This piece closes the front of a 1.1 kg drone's foam body from above. Positions are mm behind the nose tip, sideways from the centreline, and up from the flat seam.
- Meets the lower body along the seam, back to 168; holes 4.8 wide, 5 deep at 89 back, ±70.
- Outside continues the body: 87 half width and 40 high at 113 back; side stubs end at ribs, ±139.5, a little wider at the leading edge.
- Lift-off hatch rests at height 14: radius 73 about 114 back, straight to 132. Magnets 5 x 2 at 68 back, ±42, and 120 back, ±64.
- Behind 132, within ±65, another cover takes over above 14.
- Battery 98 x 35, 111 back, strap 20 x 2, enters from above; pushes forward with 100 N in a nose-first landing.
- Power plug 15.5 x 8: 68 back, 6 left. USB socket 6 x 12: 102 back, 59 right.
- Equipment plate's front corners: 137.5 back, ±44, underside at 33.6.
- 1,500 a year.

The cover has to be light, crush ahead of the battery and locate much of what surrounds it. Moulded foam does all three in one piece, and parting at the seam lets the mould core it from below to a 3.4 mm skin.

- **Battery stop.** A 5 mm bulkhead stands just ahead of the pack. 100 N over 74 x 14 mm, beside the strap's channel, is 0.1 MPa. Light moulded foam yields at some 0.1 to 0.3 MPa, so the face has little to spare. Two 3.6 mm buttresses run forward from it, and the first 24 mm of the nose is solid. Across the pack's width only these buttresses and the ledge beside the plug's opening back the bulkhead: 2 x (3.6 x 10.4 + 15 x 3.6) = 183 mm². If this piece took the whole 100 N, they would see 0.55 MPa and crush. It cushions the pack in such a landing, but alone does not hold it in place. For that, the space under the ledge must be filled from 34 to 49 mm sideways, on both sides and from the bulkhead to the solid nose, and the foam must yield at no less than 0.3 MPa: 2 x 15 x 14 = 420 mm² then see 0.24 MPa.
- **Hatch seat.** A ledge 3.6 mm thick at height 14 surrounds the openings for pack and plug. The hatch has 0.5 mm of gap. Bosses under the ledge back the four magnet pockets.
- **Location.** Two tapered 4.5 mm pegs on the bulkhead enter the lower body's holes, so the glue joint needs no jig.
- **Equipment plate.** Two pillars rise to 33.6 mm under its front corners.
- **Strap.** A channel lets it pass round the pack.

CAD program (FreeCAD, mm):

```python
"""Nose cover."""

import FreeCAD as App
import Part
from FreeCAD import Vector
from math import cos, pi, radians, sin, sqrt, tan

FOIL_LAW = (1.4845, -0.63, -1.758, 1.4215, -0.518)  # the four-digit thickness law
FOIL_POINTS = 10
CAMBER, REFLEX = 0.4, 1.4
TRAILING_EDGE = 3.4
FOAM_WALL = 3.2
NOSE_WALL = 3.4
WEB = 3.2
WEB_DRAFT = 0.6
PILLAR_D = 5.5
NOSE_PILLARS = [(108, -148)]
STUB_ROWS = [(0, -78, -393, 35, 18), (25, -79, -396, 35, 19), (50, -82, -400, 35, 22), (70, -86, -403, 35, 20), (85, -93, -406, 35, 11),
             (100, -103, -408, 35, 2), (120, -117, -412, 35, 0), (140, -131, -415, 35, 0), (160, -145, -418, 35, 0)]
STUB_TAPER = -0.1
POD_ROWS = [(-0.5, 1.5, 1.2, -1.2, 2, 0.3, 0.3, 0), (-6, 14, 7, -6.5, 2, 1, 1, 0), (-14, 30, 13, -12, 2.1, 2, 2, 0), (-30, 50, 21, -19, 2.3, 3, 3, 0),
            (-54, 70, 29.5, -26.5, 2.7, 3, 3, 0), (-81, 84, 36, -32.5, 3, 3, 3, 0), (-113, 87, 40, -37, 3.4, 9, 8, 2), (-145, 85, 42, -39.5, 3.8, 16, 12, 6),
            (-178, 80, 42.5, -39.9, 4, 19, 14, 8), (-210, 74, 42, -39.9, 4, 19, 15, 8), (-245, 73, 41, -39.8, 3.9, 17, 15, 8), (-280, 75, 38, -38, 3.8, 14, 13, 8),
            (-306, 74, 34, -34, 3.6, 12, 12, 9), (-328, 69, 26, -27, 3.2, 10, 10, 10), (-346, 63, 16, -17, 2.9, 6, 6, 10), (-362, 55, 8, -8.5, 2.7, 3, 3, 9),
            (-376, 46, 2.5, -2.5, 2.6, 1, 1, 8)]
POD_POINTS = 9
KEEL, KEEL_END = 8, -81  # the crease along the top of the nose: the slope of its flanks, and where it has run out
RIB_X = 139.5
RIB_INNER = ([(166, -111.5), (RIB_X, -149), (RIB_X, -450)], 20)
BOND = 0.1  # glue gap, on a diameter
COVER_FRONT, DECK_FRONT, DECK_HALF, LEDGE, LEDGE_T = -168, -132, 65, 14, 3.6
HATCH_R, HATCH_Y, HATCH_GAP = 73, -114, 0.5
HATCH_MAGNETS = [(42, -68), (64, -120)]
MAGNET_D, MAGNET_T = 5, 2
FOAM_DRAFT = 1.5
BATTERY_BAY = (-56.5, 56.5, -131, -91.5)
PLUG_WELL = (-34, 34, -86.5, -52)
BULKHEAD_T, BUTTRESS_T, BUTTRESS_X, SOLID_NOSE = 5, 3.6, 40, -24  # the bulkhead stops the battery; buttresses and nose crush ahead of it
NOSE_PEG_X, NOSE_PEG = 70, 4.5  # two pegs on the bulkhead locate the nose cover
AVIONICS_BAY, AVIONICS_FLOOR = (-57, 57, -208, -135.5), -24
STUB_HOLLOW = [(60, -97), (84, -100), (100, -118), (120, -133), (136, -145), (136, -372), (22, -372), (22, -346)]
STRAP_WAY = (-12, 12, -132, -89.7)
USB = (6, 12, 12)
USB_AT = (59, -102)
BOARD_T = 1
RECEIVER_T = 1.6
STANDOFFS = (12, 10, 25)
STACK_POST = (7, 7)
POWER_Z = AVIONICS_FLOOR + STACK_POST[1]
AUTOPILOT_Z = POWER_Z + BOARD_T + STANDOFFS[0]
RECEIVER_Z = AUTOPILOT_Z + BOARD_T + STANDOFFS[1]
PLATE_Z = RECEIVER_Z + RECEIVER_T + STANDOFFS[2]
PLATE_REST = (38.5, 46, -141.5, -136.2)


def both_sides(shapes):
    return [*shapes, *(s.mirror(Vector(0, 0, 0), Vector(1, 0, 0)) for s in shapes)]


def symmetric(half):
    """A closed outline from its right half."""
    return [*half, *((-x, y) for x, y in reversed(half) if x)]


def pairs(points):
    return [(side * x, y) for x, y in points for side in (1, -1)]


def around(at, size, more=0.0):
    """The bounds of a rectangle about a point, with more all round."""
    return at[0] - size[0] / 2 - more, at[0] + size[0] / 2 + more, at[1] - size[1] / 2 - more, at[1] + size[1] / 2 + more


def oblong(x0, x1, y0, y1, z, radius=0):
    """A level rectangle at height z, whose corners may be rounded."""
    if not radius:
        return Part.makePolygon([Vector(x, y, z) for x, y in ((x0, y0), (x1, y0), (x1, y1), (x0, y1), (x0, y0))])
    corners = [(x1 - radius, y1 - radius, 0), (x0 + radius, y1 - radius, 90), (x0 + radius, y0 + radius, 180), (x1 - radius, y0 + radius, 270)]
    arcs = [Part.makeCircle(radius, Vector(x, y, z), Vector(0, 0, 1), turn, turn + 90) for x, y, turn in corners]
    edges = []
    for arc, following in zip(arcs, arcs[1:] + arcs[:1]):
        edges += [arc, Part.makeLine(arc.valueAt(arc.LastParameter), following.valueAt(following.FirstParameter))]
    return Part.Wire(edges)


def prism(outline, start, end):
    """An outline drawn from start to end."""
    points = [Vector(x, y, start) for x, y in outline]
    return Part.Face(Part.makePolygon([*points, points[0]])).extrude(Vector(0, 0, end - start))


def block(bounds, start, end, draft=0, radius=0):
    """A rectangle drawn from start to end; with draft it narrows toward the end, as a mould's core does."""
    x0, x1, y0, y1 = bounds
    if not draft:
        return Part.makeBox(x1 - x0, y1 - y0, abs(end - start), Vector(x0, y0, min(start, end)))
    inset = abs(end - start) * tan(radians(draft))
    return Part.makeLoft([oblong(x0, x1, y0, y1, start, radius),
                          oblong(x0 + inset, x1 - inset, y0 + inset, y1 - inset, end, radius and radius - inset)], True, True)


def peg(at, d, start, end, draft):
    """A round pin from start to end, narrowing by its draft."""
    height = abs(end - start)
    return Part.makeCone(d / 2, d / 2 - height * tan(radians(draft)), height, Vector(at[0], at[1], start), Vector(0, 0, 1 if end > start else -1))


def foil_half(u, taper):
    """Half the thickness at u along the chord, as a share of the greatest. taper thins the rear."""
    return (FOIL_LAW[0] * sqrt(u) + sum(c * u ** k for k, c in enumerate(FOIL_LAW) if k)) * (1 - taper * u * u)


def foil(x, lead, trail, thick, taper, nose=0.0):
    """An upright aerofoil across x, from lead to trail. taper thins its rear, nose draws its front out."""
    def spot(turn):
        u = 1 - cos(turn / 2)
        half = thick * foil_half(u, taper) + u * TRAILING_EDGE / 2
        camber = CAMBER * thick * u * (1 - u) * (1 - REFLEX * u)
        return Vector(x, lead - u * (lead - trail) + nose * max(1 - u / 0.35, 0) ** 2, camber + (half if turn > 0 else -half))

    points = [spot(pi * k / FOIL_POINTS) for k in range(-FOIL_POINTS, FOIL_POINTS + 1)]
    curve = Part.BSplineCurve()
    curve.interpolate(Points=points, Parameters=[float(k) for k in range(len(points))])
    return Part.Wire([curve.toShape(), Part.makeLine(points[-1], points[0])])


def pod_section(y, width, top, belly, full, foot_up, foot_down, blend):
    """The pod across y: a full crown and belly, whose walls run out into the wing."""
    def quarter(high, foot, way):
        turns = [pi / 2 * k / POD_POINTS for k in range(1, POD_POINTS)]
        reach = [(abs(cos(t)) ** full + abs(sin(t)) ** full) ** (-1 / full) for t in turns]
        crown = [(width * r * sin(t), foot + (high - foot) * r * cos(t)) for t, r in zip(turns, reach)]
        return [(x, way * z) for x, z in (*crown, (width + blend * 0.15, foot), (width + blend, foot * 0.75), (width + blend * 1.3, foot * 0.35))]

    def keeled(x, z):
        return x, z + tan(radians(KEEL)) * max(1 - (y / KEEL_END) ** 4, 0) * width / 4 * max(1 - 2 * x / width, 0) ** 2

    half = [*quarter(-belly, foot_down, -1), *(keeled(*p) for p in (*reversed(quarter(top, foot_up, 1)), (width / 40, top)))]
    half = [(half[0][0] / 2, belly), *half]
    poles = [Vector(x, y, z) for x, z in ((0, belly), *half, keeled(0, top), *((-x, z) for x, z in reversed(half)), (0, belly))]
    spans = len(poles) - 3
    curve = Part.BSplineCurve()
    curve.buildFromPolesMultsKnots(poles, [4] + [1] * (spans - 1) + [4], [float(k) for k in range(spans + 1)], False, 3)
    return Part.Wire([curve.toShape()])


def smooth_loft(sections):
    return Part.makeLoft(sections, True, False, False, 8)


def pod():
    return smooth_loft([pod_section(*row) for row in POD_ROWS])


def pod_inside(wall):
    """The pod less its wall, which is drawn thicker where the skin lies aslant."""
    rows = []
    for y, width, top, belly, full, foot_up, foot_down, blend in POD_ROWS[2:-1]:
        slant = wall * (1 + 0.3 * max(1.4 + y / 55, (-y - 290) / 40, 0))
        rows.append((y, width - 1.15 * slant ** 3 / wall ** 2, top - slant, belly + slant, full, max(foot_up - wall, foot_up / 2), max(foot_down - wall, foot_down / 2), blend))
    return smooth_loft([pod_section(*row) for row in rows])


def between_ribs():
    """All that lies between the inner edges of the two ribs."""
    points, radius = RIB_INNER
    room = prism(symmetric([(points[0][0], 40), *points]), -90, 110)
    x, y = points[1]
    corners = [e for e in room.Edges if abs(abs(e.CenterOfMass.x) - x) < 0.01 and abs(e.CenterOfMass.y - y) < 0.01]
    return room.makeFillet(radius, corners)


def stubs():
    rows = [(-r[0], *r[1:]) for r in STUB_ROWS[:0:-1]] + STUB_ROWS
    return smooth_loft([foil(x, lead, trail, thick, STUB_TAPER, nose) for x, lead, trail, thick, nose in rows])


def centre_skin():
    """The centre body: wing stubs and pod."""
    return stubs().common(between_ribs()).fuse(pod())


def web(bounds, top):
    """A wall or pad that hangs from the roof down to top."""
    return block(bounds, top, 45, -WEB_DRAFT)


def boss(at, d, top):
    return peg(at, d, top, 45, -WEB_DRAFT)


def along(x, y0, y1, thick=WEB):
    return x - thick / 2, x + thick / 2, y0, y1


def body_hollow(wall):
    """All inside the body's skin, above the seam."""
    room = stubs().translated(Vector(0, 0, -wall))
    room = room.common(prism(symmetric(STUB_HOLLOW), -30, 30)).fuse(pod_inside(wall))
    return room.common(block((-200, 200, COVER_FRONT - 12, 20), -0.5, 70))


def cored(body, *parts):
    for part in parts:
        body = body.cut(part)
    return body


def cover_space():
    """All that lies above the top cover's seam."""
    return block((-DECK_HALF, DECK_HALF, COVER_FRONT - 5, DECK_FRONT), LEDGE, 70)


def nose_space():
    # The nose's upper half is a moulding of its own, so that both halves can be cored
    return block((-200, 200, COVER_FRONT, 20), 0, 70)


def hatch_space(gap, floor=LEDGE):
    """The battery hatch's outline, narrowing down to its ledge."""
    top = 45
    slope = tan(radians(FOAM_DRAFT))
    sections = []
    for z in (top, floor):
        inset = (top - z) * slope
        r = HATCH_R + gap + 0.4 - inset
        rear = DECK_FRONT + HATCH_GAP - gap - (top - LEDGE) * slope + inset
        arc = Part.makeCircle(r, Vector(0, HATCH_Y, z), Vector(0, 0, 1), 0, 180)
        sides = Part.makePolygon([Vector(-r, HATCH_Y, z), Vector(-r, rear, z), Vector(r, rear, z), Vector(r, HATCH_Y, z)])
        sections.append(Part.Wire([arc, *sides.Edges]))
    return Part.makeLoft(sections, True, True)


def nose_webs():
    """Bulkhead, buttresses, solid tip and pillars, which are glued to their like across the seam."""
    front = BATTERY_BAY[3]
    return [web((-100, 100, front, front + BULKHEAD_T), -1), web((-60, 60, SOLID_NOSE, 0), -1), *both_sides([web(along(BUTTRESS_X, front + 1, 0, BUTTRESS_T), -1)]),
            *(boss(at, PILLAR_D, -1) for at in pairs(NOSE_PILLARS))]


def nose_pegs():
    return pairs([(NOSE_PEG_X, BATTERY_BAY[3] + BULKHEAD_T / 2)])


def strap_way(top, floor):
    return block(STRAP_WAY, top, floor, WEB_DRAFT)


def plate_rests():
    """Two pillars under the antenna plate's front corners, each with a foot that joins the wall ahead of it."""
    x0, x1, y0, _ = PLATE_REST
    return both_sides([block(PLATE_REST, PLATE_Z, LEDGE, -WEB_DRAFT), block((x0 - 0.4, x1 + 0.4, y0 - 0.4, DECK_FRONT - 1), 0, LEDGE, -WEB_DRAFT)])


def nose_openings():
    """What the upper mould half forms in the nose cover."""
    top = LEDGE + 1
    return [*(block(bounds, top, LEDGE - LEDGE_T - 1, FOAM_DRAFT, 4) for bounds in (BATTERY_BAY, PLUG_WELL, AVIONICS_BAY)), strap_way(top, -1),
            block(around((USB_AT[0] - 2, USB_AT[1]), (USB[0] + 4, USB[1]), BOND), top, -1),
            *(Part.makeCylinder((MAGNET_D + BOND) / 2, MAGNET_T + 1, Vector(x, y, LEDGE - MAGNET_T)) for x, y in pairs(HATCH_MAGNETS))]


def nose_hollow():
    rim = block((-DECK_HALF - LEDGE_T, DECK_HALF + LEDGE_T, COVER_FRONT - 5, DECK_FRONT + 2), LEDGE - LEDGE_T, 45)
    return cored(body_hollow(NOSE_WALL), hatch_space(HATCH_GAP + LEDGE_T, LEDGE - LEDGE_T), rim, web((-48, 48, AVIONICS_BAY[3] + 0.2, BATTERY_BAY[2] - 0.2), -1),
                 web((USB_AT[0] - USB[0] / 2, *around(USB_AT, USB, WEB + 0.6)[1:3], BATTERY_BAY[3] + 1), -1),
                 *(boss(at, MAGNET_D + 2 * WEB, LEDGE - MAGNET_T - FOAM_WALL) for at in pairs(HATCH_MAGNETS)), *nose_webs())


def make_nose_cover():
    nose = centre_skin().common(nose_space())
    nose = cored(nose, cover_space(), hatch_space(HATCH_GAP), nose_hollow(), *nose_openings())
    nose = nose.fuse([peg(at, NOSE_PEG, 0, -NOSE_PEG, 2) for at in nose_pegs()])
    return nose.fuse(plate_rests()).removeSplitter()


result = make_nose_cover()
Part.show(result)
```
